Design a bar that ties together the two legs of a cart handle. The legs are upright 26.9 mm round tubes, 358 mm apart between centres. Datum: midway between them, at the bar's mid-height.

At the datum, a 14 mm square upright is welded to the bar's top, its underside or both. The lowest bar of each handle is also its depth stop: it comes down on the rims of two sockets, each 3 mm thick, which start 161.75 mm either side of the datum.

Cartons lean on the bar, and people push it: allow 440 N fore and aft at mid-length. The bar is welded to the legs all round and then painted, for indoor use. Before painting, the beads under the lowest bar are ground flush, so that it lands on the socket rims. With six to a cart we need 18,000 a year, all alike.

Rectangular tube suits every position: its flat underside sits squarely on the socket rims, and its flat top and bottom take the upright.

I choose 25 x 15 x 1.5 mm tube in S235. With 440 N in the middle of a 331 mm span, the moment is 36 N·m. The section modulus fore and aft is about 495 mm³, so the stress is about 75 MPa even if the ends gave no fixity.

The tube is sawn to 335 mm, and both ends are milled to the legs' 13.45 mm radius. The bar then reaches the legs at its middle, and the gap at its edges is about 0.3 mm, small enough to weld on a thin wall. It also reaches right across the 3 mm rims below.

The part in OpenSCAD (millimetres):

```openscad
// Crossbar.

$fn = 96;

HOOP_D = 26.9;
HOOP_R = 179;
BAR_H = 25;
BAR_W = 15;
BAR_WALL = 1.5;
BAR_L = 2 * HOOP_R - 23;
TUBE_CORNER = 2;

eps = 0.01;

// bar along X with its long edges rounded
module rounded_bar(l, w, h, r) {
    rotate([90, 0, 90])
        linear_extrude(height = l, center = true)
            offset(r = r)
                offset(delta = -r)
                    square([w, h], center = true);
}

module bore() {
    rounded_bar(
        BAR_L + 2 * eps,
        BAR_W - 2 * BAR_WALL,
        BAR_H - 2 * BAR_WALL,
        TUBE_CORNER - BAR_WALL
    );
}

module legs() {
    for (x = [-HOOP_R, HOOP_R])
        translate([x, 0, 0])
            cylinder(d = HOOP_D, h = 2 * BAR_H, center = true);
}

module bar() {
    difference() {
        rounded_bar(BAR_L, BAR_W, BAR_H, TUBE_CORNER);
        bore();
        legs();  // coped to the legs
    }
}

bar();
```
